- The cloth on the back of the little finger, in a glove that curls the fingers with air. It holds the drive's underside and must let the finger make a fist.
- Datum: start of the drive. X along the finger, Y toward the ring finger.
- Butts against the knuckle's cloth, 2 mm thick, at X 40, from Y -9.5 to 14.5.
- Carries plastic seats, 17 mm across, at X 48, 64 and 80, each tacked within 1.5 mm of its middle.
- A tip seat is tacked at X 93 and 105. Its two 2.8 mm pegs pass through at X 100.55, Y ±4.5, and it bears 15.6 N of thrust.
- A finger pocket, 24 mm wide, is sewn underneath from X 63 to a round end at X 114, centred on Y 2.5.
- A fist draws 31.5 mm from the 75 mm of cloth that lie free along the whole finger.
- 20,000 a year.

31.5 mm out of 75 mm is 42% of stretch, and that settles the material: 2 mm neoprene faced with stretch knit, which gives 45% at about 6 N. The stretch must run along the finger, so the blank is laid that way under the steel-rule die. The margin is thin, and the fist needs a test.

The strip is 74 mm long and 24 mm wide, like the edges that it meets. It lies 2.5 mm toward the ring finger, which still leaves 1 mm of cloth beside the seats' wings on the far side. The end is nearly a half circle, to match the pocket.

Two 3 mm eyes are pierced in the same stroke. The 2.8 mm pegs stand in them and share the 15.6 N thrust with the tacks. Nothing else is cut out, since every hole would take strength from cloth that works near its limit.

CAD program (OpenSCAD, mm):

```openscad
// Little strip.

$fn = 96;

PITCH = 16;  // band to band
LAP = 4.5;  // a neck lies so far over the next bellows or over a spigot, and is heat-welded to it on a mandrel
PEG_EYE = 3;
PEG_Y = 4.5;
SNAP_PLAY = 0.1;
END_FLANGE_T = 1.2;
FORK_T = 2;
FORK_X = -(LAP / 2 + END_FLANGE_T + SNAP_PLAY + FORK_T / 2);
JOINT = 2;
SPANS = [JOINT, JOINT, JOINT];
CLOTH = 2;
STRIP_W = 24;
TIP_L = 18;
TONGUE_L = 40;  // the black cloth over the knuckle of index and little finger
LITTLE_ASIDE = 2.5;  // the little finger's cloth lies toward the ring finger

END = (SPANS[0] + SPANS[1] + SPANS[2]) * PITCH;
TIP_R = STRIP_W / 2 - 0.1;
eps = 0.1;

module little_strip_pattern() {
    translate([0, LITTLE_ASIDE])
        hull() {
            translate([TONGUE_L, -STRIP_W / 2])
                square([1, STRIP_W]);
            for (side = [-1, 1])
                translate([END + TIP_L - TIP_R, side * (STRIP_W / 2 - TIP_R)])
                    circle(TIP_R);
        }
}

module peg_eyes() {
    for (y = [-PEG_Y, PEG_Y])
        translate([END - FORK_X, y, -CLOTH - eps])
            cylinder(d = PEG_EYE, h = CLOTH + 2 * eps);
}

difference() {
    translate([0, 0, -CLOTH])
        linear_extrude(CLOTH)
            little_strip_pattern();
    peg_eyes();
}
```
